- At a turning seam of a robot arm, a rubber cover ring presses its lip toward a painted housing. This part lies between them, so that the rubber doesn't rub.
- Datum: the housing's end face, 148 mm across, with a 142 mm bore. The bore's mouth has a lead-in, 0.5 mm wide and 1 mm deep.
- Inside the bore, a shaft seal starts 2 mm behind the face.
- In front of the face, a clamp turns past at 0.8 mm.
- The lip lands at about 72 mm radius, all round, with 30 N at most.
- Motion: up to 120°/s, a full turn each way.
- Drag should stay under 0.5 N m. No grease, as dust and solvent mist get this far.
- It must stay centred without being fixed. 2,000 a year.

Dry sliding at low force is PTFE's work. With 30 N at 72 mm radius and a friction of 0.05 to 0.15, the drag is 0.1 to 0.3 N m. The ring is turned and sliced from tube, which needs no mould.

Its section is an L. The flat leg is 0.5 mm thick and lies on the housing's face; the clamp passing at 0.8 mm still clears it by 0.3 mm. It reaches out to 73.4 mm radius, so the lip lands well within it and the edge stays inside the housing's outline.

The other leg is a hub, 1.6 mm thick, which reaches 1.6 mm into the bore and keeps the ring centred. It ends 0.4 mm short of the seal. The bore's lead-in takes up its first 1 mm and its own chamfer the last 0.3 mm, so 0.3 mm of it bears on the straight bore. That is enough for a ring of 5 g, which the lip presses along the axis. Outside it measures 141.4 mm, which gives 0.6 mm of play on the diameter. PTFE grows much more than aluminium when warm, and a tight hub would bind.

The part in build123d (millimetres):

```python
"""Shoulder slide ring."""

from dataclasses import dataclass
from math import acos, pi, radians, sin, sqrt, tan
from build123d import *

UPPER_OFFSET = 176  # sideways from the base axis
WALL = 4
EDGE = 0.3
PORT_STEP = 0.8  # a side port's radius is so much under its housing's
RING_WALL, RING_STRETCH = 2, 0.6  # stretched onto its seat, a flat ring is flush with its housing
SLIDE_RING_T = 0.5
SLIDE_HUB = 1.6
SLIDE_PLAY = 0.6
GEAR_RATIO, GEAR_EFFICIENCY = 101, 0.8
MOTOR_EMF = 30.5  # volts between phases at top speed, of the 34 that a 48 V bridge gives
GEAR_SCREWS = 12
END_TURN = 5
BEARING_W = 7
TUBE_SEAL_W = 5
BRAKE_AT, WASHER_T, STAR_T = 10.5, 1, 2
DISC_AT = BRAKE_AT + 2 * WASHER_T + STAR_T
SPIGOT_R = 41


@dataclass(frozen=True)
class Shaft:
    """The motor shaft's diameters, and what sits on its rear end"""
    name: str
    bore: float
    tube: float
    passage: float
    front: tuple  # bearing: name, bore, outside
    rear: tuple
    steady: tuple  # bearing between the encoder rings, with its width
    preload: int  # newtons, more than the gear's thrust
    seal: float
    tube_seal: float
    rotor: float
    brake: float
    groove: float
    clip_t: float
    cam_screw: tuple
    pin_r: float
    board_r: float
    board_screw_r: float
    output_poles: tuple  # reader, pole pairs of the master track, length of a pair
    motor_poles: tuple
    sockets: tuple  # on the board: power from the wire tube, all from the port, to the motor, data and earth from the wire tube

    cam_screw_r = property(lambda s: (s.bore + s.front[1]) / 4)
    output_track = property(lambda s: s.output_poles[1] * s.output_poles[2] / (2 * pi))
    motor_track = property(lambda s: s.motor_poles[1] * s.motor_poles[2] / (2 * pi))
    motor_ring_r = property(lambda s: round(s.motor_track + 1.5))
    board_flat = property(lambda s: s.board_r - 3.5)
    flats = property(lambda s: s.groove - 0.2)
    friction_d = property(lambda s: s.brake + 14)


LARGE = Shaft("Large", bore=23, tube=22, passage=19, front=("6807", 35, 47), rear=("6806", 30, 42), steady=("6707", 35, 44, 5), preload=260, seal=42, tube_seal=40,
              rotor=40, brake=28, groove=26.6, clip_t=1.5, cam_screw=(3, 10), pin_r=29, board_r=46, board_screw_r=39,
              output_poles=("iC-MU150", 32, 3), motor_poles=("AS5304", 38, 4), sockets=((-3, -35), (28, 20), (37.5, -12.5), (-13, -34)))


@dataclass(frozen=True)
class Joint:
    """One size of joint module. Its origin is where its axis meets the side port's; the cap lies toward +z, the port toward +x."""
    name: str
    radius: float
    out: float  # origin to the output's seam
    port: float  # origin to the port's seam
    band: float  # width of the flat ring
    blend: tuple  # of the port into the barrel: at the crotch, and more toward the flanks
    rim: tuple  # the cap's seat: height on the axis, slant
    cap: tuple  # top, crown, corner radius
    pillar_r: float  # of the cap's screws
    pillars: tuple  # angle of each, and the length of the pillar under it
    plate_angles: tuple
    gear_phase: float
    shaft: Shaft
    gear: int
    gear_face: float
    gear_d: float
    gear_pcd: float
    spline_d: float
    spline_pcd: float
    spline_w: float
    cross_w: float
    brim: float
    pitch_d: float
    screw: int
    gear_screw: int
    output_screw: int
    flange_t: float
    seal_w: float
    stator: tuple  # outside, bore, stack
    clamp: tuple  # radius of the V rim, radius of the screws, seat of their heads, their length
    disc: tuple  # the brake's spring: strip, height of its cone, fitted height
    grams: tuple  # stator, rotor, and the gear's five parts
    drive: tuple  # N m without end and at the controller's limit, degrees a second

    front = property(lambda j: j.band / 2 - j.out)
    cross_at = property(lambda j: j.gear_face + j.spline_w + 1)
    shoulder = property(lambda j: j.cross_at + j.cross_w + j.brim)
    floor = property(lambda j: j.cross_at + j.gear_screw)
    stack_at = property(lambda j: j.shoulder + BEARING_W + 1.5 + END_TURN)
    seat = property(lambda j: j.stack_at + j.stator[2] + END_TURN + 0.5)
    nose = property(lambda j: j.gear_face + TUBE_SEAL_W + 8)
    sleeve_r = property(lambda j: j.stator[0] / 2 + WALL)
    plate_screw_r = property(lambda j: j.stator[0] / 2 + 3.5)
    neck_r = property(lambda j: j.spline_d / 2 + 2.5)
    race_r = property(lambda j: (j.gear_pcd + j.spline_pcd) / 4)
    port_r = property(lambda j: j.radius - PORT_STEP)
    port_web = property(lambda j: 7 if j.clamp else 5)  # takes the arm's moment from the flange's neck to the wall
    port_bore = property(lambda j: j.neck_r - 6 if j.clamp else SPIGOT_R - 8)
    clamp_r = property(lambda j: j.radius - RING_WALL)
    gear_angles = property(lambda j: spaced(GEAR_SCREWS, j.gear_phase))
    pillar_angles = property(lambda j: [angle for angle, _ in j.pillars])
    clip_at = property(lambda j: DISC_AT + j.disc[2])
    motor_torque = property(lambda j: j.drive[0] / GEAR_RATIO / GEAR_EFFICIENCY)
    motor_amps = property(lambda j: round(j.motor_torque * radians(j.drive[2]) * GEAR_RATIO / sqrt(3) / MOTOR_EMF, 1))


SHOULDER = Joint("Shoulder", radius=74, out=88, port=UPPER_OFFSET - 88, band=15, blend=(2, 20), rim=(54.5, 16), cap=(86, 3, 13), pillar_r=66,
                 pillars=((30, 60), (90, 55), (150, 50), (210, 50), (270, 55), (330, 60)), plate_angles=(30, 150, 210, 330), gear_phase=15,
                 shaft=LARGE, gear=32, gear_face=-76, gear_d=142, gear_pcd=132, spline_d=110, spline_pcd=100, spline_w=14, cross_w=23.4,
                 brim=3.6, pitch_d=81.3, screw=5, gear_screw=40, output_screw=25, flange_t=5, seal_w=6, stator=(94, 58, 34), clamp=(61, 66.5, 7, 20),
                 disc=(0.75, 1.15, 1.1), grams=(1150, 330, 230, 450, 480, 960, 980), drive=(280, 330, 120))


def spaced(count, first=0):
    return [first + k * 360 / count for k in range(count)]


def eased(points):
    """A closed outline's corners as (start, middle of the arc or None, end). A third number rounds a corner, or chamfers it if negative."""
    out = []
    for before, corner, after in zip([points[-1], *points], points, [*points[1:], points[0]]):
        at, size = Vector(corner[:2]), corner[2] if len(corner) > 2 else 0
        u, v = (Vector(before[:2]) - at).normalized(), (Vector(after[:2]) - at).normalized()
        half = acos(min(1, max(-1, u.dot(v)))) / 2
        leg = size / tan(half) if size > 0 else -size
        middle = at + (u + v).normalized() * (size / sin(half) - size) if size > 0 else None
        out.append((at + u * leg, middle, at + v * leg))
    return out


def outline(points, plane=Plane.XZ):
    corners = eased(points)
    with BuildSketch(plane) as sketch:
        with BuildLine():
            for (start, middle, end), following in zip(corners, [*corners[1:], corners[0]]):
                if middle is not None:
                    ThreePointArc(start, middle, end)
                elif (end - start).length > 1e-6:
                    Line(start, end)
                if (following[0] - end).length > 1e-6:
                    Line(end, following[0])
        make_face()
    return sketch.sketch


def slide_ring_profile(j):
    """At a turning seam the lip of the flat ring, which is the rubber cover ring, presses this ring on the housing's face, where it slides with 0.1 to 0.3 N m.
    z = 0 is the middle of the seam. The housing's face lies at z = band / 2, here 7.5, and its bore runs on toward +z."""
    face, hub, outside = j.band / 2, (j.gear_d - SLIDE_PLAY) / 2, j.radius - RING_STRETCH
    back, end, bore = face - SLIDE_RING_T, face + SLIDE_HUB, hub - SLIDE_HUB
    return [(bore, back), (outside, back), (outside, face), (hub, face), (hub, end, -EDGE), (bore, end)]


j = SHOULDER
profile = slide_ring_profile(j)

with BuildPart() as part:
    revolve(outline(profile), Axis.Z)

result = part.part
```
